Our hydraulic tank is full to its lid, and the changing oil level must be held in a raised chamber on top. Design the chamber's front, roof and rear; flat end plates close its two sides.

Datum: a point on the lid's upper face.
- The lid's opening runs 94 mm to the right, 90 to the left, and 208 ahead and behind.
- A return filter of 84 mm diameter drops in from above, 10 mm behind the datum. A breather with a 40 mm neck sits 140 ahead. Both stand on a 12 mm pad, and the filter's head is 64 mm high.
- A socket of 55 mm diameter enters from the rear, 60 to the left and 40 up.
- The body's roof is 359 mm up. Keep within 130 mm to each side.

Cylinder rods displace 5 L and warming adds 2 L. The level may move by 100 mm. It is vented, and shaken by a breaker. One per machine, twelve a year.

Seven litres within 100 mm of level ask for at least 700 cm² of oil surface. A shell 220 mm wide and 440 mm long, with its end plates set in, gives about 850 cm². The filter's body takes 55 cm² of that, so the level moves by about 88 mm. The shell also stands outside the lid's opening all round, so it can be welded to the lid.

There is no pressure, so 3 mm S355 will do. One sheet is folded twice into an upturned U, with an inside radius of 5 mm. That leaves no weld along the roof's front and rear edges, where shaking would start a leak.

It is 235 mm high. With the pad and the filter's head that makes 311 mm, under a roof at 359 mm. Holes are cut before folding: 86 mm for the filter, 42 mm for the breather and 55.35 mm for the socket. No screw holes pierce the shell, because the pad takes the screws.

The part in CadQuery (millimetres):

```python
"""Dome shell. x runs to the rear, y up and z to the left; the brief's datum lies at (470, 1035, 0)."""

import cadquery as cq

BEND_R = 5
WELD_PLAY = 0.35
TANK_Z = (895, 1035)
TANK_T = 3
DOME_X, DOME_Y, DOME_Z = (-370, -150), (250, 690), 1270
COOLED_AT = (-200, 1075)
SOCKET_D = 55
RETURN_AT = (-260, 480)
BREATHER_AT = (-260, 330)
RETURN_HOLE = 86
BREATHER_HOLE = 42


def block(inset, r):
    """A block across the dome's width, which lies along z, with its two upper edges rounded."""
    return (
        cq.Workplane("XY")
        .moveTo(DOME_Y[0] + inset, TANK_Z[1])
        .lineTo(DOME_Y[1] - inset, TANK_Z[1])
        .lineTo(DOME_Y[1] - inset, DOME_Z - inset)
        .lineTo(DOME_Y[0] + inset, DOME_Z - inset)
        .close()
        .extrude((DOME_X[1] - DOME_X[0]) / 2, both=True)
        .edges("|Z and >Y")
        .fillet(r)
    )


DOME_MID = sum(DOME_X) / 2

shell = block(0, BEND_R + TANK_T).cut(block(TANK_T, BEND_R))

socket = (
    cq.Workplane("YZ", origin=(DOME_Y[1], 0, 0))
    .center(COOLED_AT[1], COOLED_AT[0] - DOME_MID)
    .circle((SOCKET_D + WELD_PLAY) / 2)
    .extrude(-TANK_T)
)
result = shell.cut(socket)

for d, (x, y) in ((RETURN_HOLE, RETURN_AT), (BREATHER_HOLE, BREATHER_AT)):
    hole = (
        cq.Workplane("XZ", origin=(0, DOME_Z, 0))
        .center(y, x - DOME_MID)
        .circle(d / 2)
        .extrude(TANK_T)
    )
    result = result.cut(hole)
```
